- Fixed foot of a bench-top robot arm; it houses the first axis's drive and the wiring. 500 a year.
- Datum: bench plane, main axis, x forward.
- Bench: four M8 on a 140 mm square; two 6 mm dowels at x 76, y ±55.
- Reducer: Ø90 body, Ø115 flange seated at z 178, twelve M4 on Ø102.
- Motor: 60 mm square, axis at x −59, hanging 112 mm below z 124. Its 64 × 90 mm plate has its top at z 129, with M5 screws at x −52 and −36, y ±37. Both enter from below.
- Turning skirt: starts at z 172, Ø173 inside.
- Stop: Ø12 pin at x −104, its buffer standing on z 170; 10 kN sideways at z 180.
- Connector plate at x −124: eight M4 at y ±28, z 85 ± 64.5 and y ±55, z 85 ± 27.
- Bottom plate: Ø167, 1.5 mm thick, six M3 on Ø160; its foam ring, Ø154 outside and Ø144 inside, is squeezed from 3 to 2 mm.
- Inside, screwed on from below at z 93, y 62: a cable clip at x −18 and an earth terminal at x 20, M4 each.
- Zero mark: an upright Ø4 gauge pin at x 0, y −88.8 lies in a notch of the base and one of the skirt.
- Loads at the bench: 250 N m tilting, 98 N m about the axis; 1.04 kN m about the axis for a moment when the arm runs into the stop.
- IP65.

The base is a hollow housing with a drive inside and openings below and behind, so I cast it in sand with a core, in A356, and mill the seats.

A Ø176 drum with 6 mm walls carries the reducer on a raised ring. Its deck ends at z 170, 2 mm below the turning skirt. The motor stands off the axis, so a barrel-sided housing grows out to the rear and ends in a thick rim that takes the connector plate's threads.

The bottom opening is Ø144. The motor's plate measures 106 mm over its rounded corners, so it passes and then shifts back under its two posts. A recess and a rebate round the opening take a closing plate and its seal. The holes for that plate's screws, the reducer's screws and the stop pin run through into the housing, so for IP65 the screws go in with thread locker and the pin with retaining compound.

The foot is about 164 mm square. Tilting loads each bolt of a pair with 250 / 0.14 / 2 = 0.9 kN, which is light for M8. Running into the stop puts 10 × 0.104 = 1.04 kN m about the axis, or 2.6 kN across each bolt at 99 mm from it. An M8 of class 8.8, tightened to 17 kN over a washer, holds nearly all of that by friction (17 × 0.15 = 2.55 kN), and the dowels take the rest. The stop pin gets a 28 mm wide block and a reamed bore 25 mm deep.

The part in CadQuery (millimetres):

```python
"""Base."""

import math
import cadquery as cq

RIGHT, LEFT = -1, 1  # sign of y, as seen facing forward
DRAFT = 1.3  # castings, from the parting at y = 0
SEAT_PAD = 9  # machined pad round a screw hole inside a casting
LEAD_IN = 0.5  # chamfer at each seat
EDGE_BREAK = 0.4  # on the rims of base and skirt
MARK_D, MARK_DEPTH, MARK_L = 4, 1.2, 5  # zero marks: a half-round notch each side of a joint's seam, on one axis, and a gauge pin lies in both
PITCH = {2: 0.4, 2.5: 0.45, 3: 0.5, 4: 0.7, 5: 0.8, 6: 1, 8: 1.25}  # ISO 261 coarse
CLEAR = {2: 2.4, 2.5: 2.9, 3: 3.4, 4: 4.5, 5: 5.5, 6: 6.6, 8: 9}  # ISO 273 medium
J1_OD, J1_PCD, J1_N, J1_SCREW, J1_BODY = 115, 102, 12, 4, 90  # hollow strain wave unit 25
BASE_D, BASE_H = 176, 170
BASE_WALL = 6
FOOT, FOOT_H, FOOT_CORNER, FOOT_HOLES = 164, 14, 16, 140
FOOT_SEAT = 10.5  # under the M8 anchor bolts
BOX_END, BOX_LOW, BOX_HIGH = -124, 14, 156  # rear housing
BOX_WIDE, BOX_NARROW, BOX_CORNER = 128, 80, 16
BOX_LIP = 11
BOX_MID = (BOX_LOW + BOX_HIGH) / 2
J1_SEAT = 178
J1_MOTOR_FACE = 124
J1_PLATE = 5
J1_POSTS = [(x, side * 37) for side in (RIGHT, LEFT) for x in (-52, -36)]
HATCH_D, HATCH_REBATE, HATCH_RECESS, HATCH_DEPTH, HATCH_PCD, HATCH_LEDGE = 144, 154, 168, 5, 160, 10  # underside
REBATE = 2
STOP_X = -104
STOP_BLOCK = 28
STOP_PIN = 12
STOP_BORE = 25
BASE_CLIP, BASE_EARTH = (-18, 62, 93), (20, 62, 93)
PANEL_SCREWS = [(side * y, BOX_MID + up * z) for side in (RIGHT, LEFT) for up in (-1, 1) for y, z in ((28, 64.5), (55, 27))]


def heading(angle):
    return cq.Vector(math.cos(math.radians(angle)), math.sin(math.radians(angle)))


def slope(angle):
    return math.tan(math.radians(angle))


def ring(pcd, count, start=0):
    return [(heading(start + 360 * k / count) * (pcd / 2)).toTuple()[:2] for k in range(count)]


def corners(span):
    return [(a * span / 2, b * span / 2) for a, b in ((1, 1), (-1, 1), (-1, -1), (1, -1))]


def rod(d, low, high, points=((0, 0),)):
    return cq.Workplane("XY", origin=(0, 0, low)).pushPoints(list(points)).circle(d / 2).extrude(high - low)


def turned(profile):
    """Revolves corners (radius, z) about the z axis."""
    return cq.Workplane("XZ").polyline(profile).close().revolve(360, (0, 0), (0, 1))


def tongue(width, length, origin, height):
    """A slot with one round end about the origin, running along x."""
    return cq.Workplane("XY", origin=origin).center(length / 2, 0).slot2D(length + width, width).extrude(height)


def ledge(x, y, z, depth):
    """A ledge that runs along y to the wall, with a raised pad that is machined to z."""
    width, length = SEAT_PAD + 2, 20
    shelf = (
        cq.Workplane("XY", origin=(x, y + length / 2, z + 1))
        .slot2D(length + width, width, 90)
        .extrude(depth - 1)
    )
    return shelf.union(rod(SEAT_PAD, z, z + 2, [(x, y)]))


def section(low, high, half, r, lean, crown):
    """Outline of the foot: drafted walls, round corners and a crown on each side."""
    turns = [90 + DRAFT, 90 + lean, 180 - crown, 180]
    wall, corner, top = [heading((a + b) / 2) for a, b in zip(turns, turns[1:])]
    corner = corner * (2 * r * math.sin(math.radians(turns[2] - turns[1]) / 2))
    rest = cq.Vector((low - high) / 2, half) - corner
    across = wall.cross(top).z
    chords = [wall * (rest.cross(top).z / across), corner]
    chords += [cq.Vector(2 * top.x * wall.cross(rest).z / across, 0)] + [cq.Vector(c.x, -c.y) for c in chords[::-1]]
    turns = turns[:3] + [360 - t for t in turns[2::-1]]
    start, arcs = cq.Vector(high, 0), []
    for chord, a, b in zip(chords, turns, turns[1:]):
        arm = chord.Length / 3 / math.cos(math.radians(b - a) / 4) ** 2
        end = start + chord
        arcs.append([start, start + heading(a) * arm, end - heading(b) * arm, end])
        start = end
    arcs += [[cq.Vector(p.x, -p.y) for p in arc[::-1]] for arc in arcs[::-1]]
    return cq.Wire.assembleEdges([cq.Edge.makeBezier(arc) for arc in arcs])


def box_outline():
    """The barrel-sided rear housing, about its middle."""
    rise = (BOX_HIGH - BOX_LOW) / 2
    eaves = rise - BOX_NARROW / 2 * slope(DRAFT)
    plane = cq.Workplane("YZ", origin=(0, 0, BOX_MID))
    sharp = (
        cq.Workplane("YZ", origin=(0, 0, BOX_MID))
        .moveTo(BOX_NARROW / 2, -eaves)
        .threePointArc((BOX_WIDE / 2, 0), (BOX_NARROW / 2, eaves))
        .lineTo(0, rise)
        .lineTo(-BOX_NARROW / 2, eaves)
        .threePointArc((-BOX_WIDE / 2, 0), (-BOX_NARROW / 2, -eaves))
        .lineTo(0, -rise)
        .close()
    )
    face = cq.Face.makeFromWires(sharp.val())
    face = face.fillet2D(BOX_CORNER, [v for v in face.Vertices() if abs(v.Y) > 1])
    return plane.newObject([face.outerWire()]).toPending()


def on_joint(edge):
    """Whether an edge lies where the rear housing meets the round base."""
    p = edge.positionAt(0.5)
    return abs(math.hypot(p.x, p.y) - BASE_D / 2) < 0.01 and p.x < 0 and 1 < p.z < BASE_H - 1


def base_form():
    roof = (
        cq.Workplane("YZ")
        .polyline([(-FOOT, -1), (FOOT, -1), (FOOT, FOOT_H - FOOT * slope(DRAFT)), (0, FOOT_H), (-FOOT, FOOT_H - FOOT * slope(DRAFT))])
        .close()
        .extrude(FOOT, both=True)
    )
    foot = (
        cq.Workplane("XY")
        .newObject([section(-FOOT / 2 - 1, FOOT / 2 + 1, FOOT / 2, FOOT_CORNER, 1.6, 0.2)])
        .toPending()
        .extrude(FOOT_H)
        .intersect(roof)
    )
    return (
        rod(BASE_D, 0, BASE_H)
        .faces(">Z")
        .edges()
        .chamfer(EDGE_BREAK)
        .union(box_outline().extrude(BOX_END))
        .edges()
        .filter(on_joint)
        .fillet(8)
        .union(rod(J1_OD + 1, BASE_H, J1_SEAT))
        .union(tongue(STOP_BLOCK, 20, (STOP_X, 0, BOX_HIGH - 3), BASE_H - BOX_HIGH + 3))
        .union(foot)
    )


def base_core():
    inner, deck, neck = BASE_D / 2 - BASE_WALL, BASE_H - BASE_WALL, J1_BODY / 2 - 2.5
    core = turned([(0, -10), (HATCH_D / 2, -10), (HATCH_D / 2, HATCH_LEDGE), (inner - 3, HATCH_LEDGE), (inner, HATCH_LEDGE + 3), (inner, deck - 4), (inner - 4, deck),
                   (58, deck), (55, J1_SEAT - 12), (neck, J1_SEAT - 12), (neck, J1_SEAT + 10), (0, J1_SEAT + 10)])
    core = core.union(box_outline().offset2D(-BASE_WALL).extrude(BOX_END + 13))
    core = core.union(box_outline().offset2D(-BOX_LIP).extrude(BOX_END - 10))
    for (x, y), (far, _) in (J1_POSTS[:2], J1_POSTS[2:]):  # posts of the motor plate
        core = core.cut(tongue(11, far - x, (x, y, J1_MOTOR_FACE + J1_PLATE), 45))
    for x, y, z in (BASE_CLIP, BASE_EARTH):
        core = core.cut(ledge(x, y, z, 8))
    return core.cut(rod(2 * STOP_PIN, BASE_H - STOP_BORE, BOX_HIGH, [(STOP_X, 0)]))


base = base_form().cut(base_core())

# hatch recess, gasket rebate and hatch screws
base = base.cut(rod(HATCH_RECESS, 0, HATCH_DEPTH))
base = base.cut(rod(HATCH_REBATE, 0, HATCH_DEPTH + REBATE))
base = base.cut(rod(3, HATCH_DEPTH, HATCH_DEPTH + 7.5, ring(HATCH_PCD, 6, 30)))

# anchor seats, anchor holes and dowel holes
base = base.cut(rod(56, FOOT_SEAT, FOOT_SEAT + 5, corners(FOOT + 3)))
base = base.cut(rod(CLEAR[8], 0, FOOT_H, corners(FOOT_HOLES)))
base = base.cut(rod(6, 0, FOOT_H, [(76, side * 55) for side in (RIGHT, LEFT)]))

# reducer seat and reducer screws
base = base.cut(turned([(0, J1_SEAT), (J1_BODY / 2 + LEAD_IN, J1_SEAT), (J1_BODY / 2, J1_SEAT - LEAD_IN), (J1_BODY / 2, J1_SEAT - 12), (0, J1_SEAT - 12)]))
base = base.cut(rod(J1_SCREW, J1_SEAT - 12, J1_SEAT, ring(J1_PCD, J1_N)))

# stop pin and zero mark
base = base.cut(rod(STOP_PIN, BASE_H - STOP_BORE, BASE_H, [(STOP_X, 0)]))
base = base.cut(rod(MARK_D, BASE_H - MARK_L, BASE_H + 0.6, [(0, -(BASE_D / 2 + MARK_D / 2 - MARK_DEPTH))]))

# motor plate screws
post_end = J1_MOTOR_FACE + J1_PLATE
base = base.cut(rod(5, post_end, post_end + 13, J1_POSTS))
base = base.cut(rod(5 - PITCH[5], post_end + 13, post_end + 13 + 2 * PITCH[5], J1_POSTS))

# clip screw and earth screw
for x, y, z in (BASE_CLIP, BASE_EARTH):
    base = base.cut(rod(4, z, z + 8, [(x, y)]))

# panel screws
for d, depth in ((4, 9.5), (4 - PITCH[4], 9.5 + 2 * PITCH[4])):
    base = base.cut(cq.Workplane("YZ", origin=(BOX_END, 0, 0)).pushPoints(PANEL_SCREWS).circle(d / 2).extrude(depth))

result = base
```
